Needed: 300 a year of the post that ties a thumb prosthesis's swivel to its nylon wrist anchor.

Datum: the swivel's axis, with z = 0 at the seat of the journal sleeve and x forward.
- The sleeve has a 7.4 mm bore, is 10.25 mm long, and must be gripped without play.
- A cap bears on the sleeve's end. Its key, 4.5 mm wide, reaches down to z 9.35 and must not turn. An M3 screw through the cap reaches z 6.25.
- The anchor's skin-side face slopes 42°, falling toward +x, and crosses the axis at z −8.2. Nothing may stand below it.
- The anchor is solid nylon round the axis and bears 48 MPa. The post goes in from the skin side.
- Loads: 10.4 N m of tilt either way, and 3.1 N m of twist at the swivel's stops.
- Sweat and washing.

Tilt is the main load, and the nylon is the weak partner, so the post needs a wide foot more than a thick shank. I mill it from 420 stainless and harden it. The shank is ground to 7.42 mm, a 0.02 mm press in the sleeve, and ends 0.2 mm short of it so that the cap clamps the sleeve.

Below the seat an 8.4 mm step pilots in the nylon. A heel 10 mm wide reaches 6 mm back and a toe reaches 5.2 mm forward. The sole is cut at 42° to lie flush, which makes it about 15 mm long. The heel's square shape takes the twist.

The post is drilled hollow from below, 7 mm in the step and 6.2 mm above. 10.4 N m on the shank's 20.5 mm³ is about 510 MPa; the foot's edge, at an estimated 890 MPa, needs a test. About 3 mm of M3 thread remains at the top, under a 4.6 mm slot for the key.

The model, in OpenSCAD:

```openscad
// Swivel post. The sleeve stands on its step at z = 0; x runs toward its toe.

$fn = 96;

M3 = 3;
DRILL_POINT = 140;
FLANGE_T = 0.3;
END_PLAY = 0.1;
LEAD_IN = 0.3;
HEAD_TOP = 7.5;
HEAD_UNDER = 3.5;
POST_D = 7.4;
POST_PRESS = 0.02;
POST_SHORT = 0.2;  // it ends short of the cap, so the screw clamps the sleeve
POST_HOLLOW_D = 6.2;
POST_TAPPED = 3.6;
STEP_HOLLOW_D = 7;  // wider inside the step
STEP_HOLLOW_END = -1.2;
SPACER_D = 8.4;  // the post's step is its pilot in the nylon, and the sleeve stands on it, steel on steel
FOOT_HEEL = [-6, 10, 1.3];  // of the post's foot, whose sole lies flush in the anchor's underside: reach, width, corner radius; it keys the post
FOOT_TOE = [5.2, SPACER_D, 3.3];
FOOT_LEDGE = 2.1;  // the tops of heel and toe are level, this far under the sleeve
FOOT_TOE_LEDGE = 8.5;
SWIVEL_END_PLAY = 0.15;
COLLAR_T = 1.3;
HUB_H = 4.6;
RECESS_DEPTH = 0.4;
KEY_W = 4.6;
KEY_H = 0.9;
WRIST_TILT = 42;
PLATE_Y = -7.6;
PLATE_T = 2.5;
RECESS_FLOOR = HEAD_TOP - RECESS_DEPTH;
HUB_END = HEAD_UNDER - HUB_H;
COLLAR_TOP = HUB_END - FLANGE_T - SWIVEL_END_PLAY / 2;
SLEEVE_END = RECESS_FLOOR + FLANGE_T + SWIVEL_END_PLAY / 2;
COLLAR_SEAT = COLLAR_TOP - COLLAR_T;
KEY_SLOT = KEY_H + END_PLAY - POST_SHORT;
SLEEVE_L = SLEEVE_END - COLLAR_SEAT;
POST_L = SLEEVE_L - POST_SHORT;  // from the post's step
POST_SOLE = PLATE_Y - PLATE_T / cos(WRIST_TILT) - COLLAR_SEAT;
POST_HOLLOW_END = POST_L - KEY_SLOT - POST_TAPPED;
THROUGH = 40;
eps = 0.01;


// The heel or the toe, from the middle of the step.
module foot_plan(reach, width, corner) {
    root = SPACER_D / 2;
    half = width / 2;
    far = 2 * root - half;  // the sides run on past the root, so that only the end's corners are rounded
    intersection() {
        offset(r = corner) offset(delta = -corner)
            polygon([[reach, -half], [reach, half], [-reach, far], [-reach, -far]]);
        translate([reach > 0 ? 0 : -THROUGH, -THROUGH / 2]) square(THROUGH);
    }
}

// Foot and step from the sleeve's seat at z = 0 down, before the sole is cut.
module post_foot() {
    translate([0, 0, -THROUGH / 2]) {
        cylinder(d = SPACER_D, h = THROUGH / 2);
        for (part = [[FOOT_HEEL, FOOT_LEDGE], [FOOT_TOE, FOOT_TOE_LEDGE]])
            linear_extrude(THROUGH / 2 - part[1])
                foot_plan(part[0][0], part[0][1], part[0][2]);
    }
}

// The post above its step, with a lead-in at the top.
module shank() {
    r = (POST_D + POST_PRESS) / 2;
    rotate_extrude()
        polygon([[0, -eps], [r, -eps], [r, POST_L - LEAD_IN], [r - LEAD_IN, POST_L], [0, POST_L]]);
}

// A drilled hollow, open downward.
module hollow(r, end) {
    rotate_extrude()
        polygon([[0, -THROUGH], [r, -THROUGH], [r, end], [0, end + r / tan(DRILL_POINT / 2)]]);
}

module post() {
    difference() {
        union() {
            shank();
            post_foot();
        }
        // sole
        translate([0, 0, POST_SOLE]) rotate([0, WRIST_TILT, 0])
            translate([-THROUGH / 2, -THROUGH / 2, -THROUGH]) cube(THROUGH);
        // key slot
        translate([-KEY_W / 2, -THROUGH / 2, POST_L - KEY_SLOT])
            cube([KEY_W, THROUGH, KEY_SLOT + eps]);
        hollow(STEP_HOLLOW_D / 2, STEP_HOLLOW_END);
        hollow(POST_HOLLOW_D / 2, POST_HOLLOW_END);
        cylinder(d = M3, h = THROUGH, center = true);
    }
}

post();
```
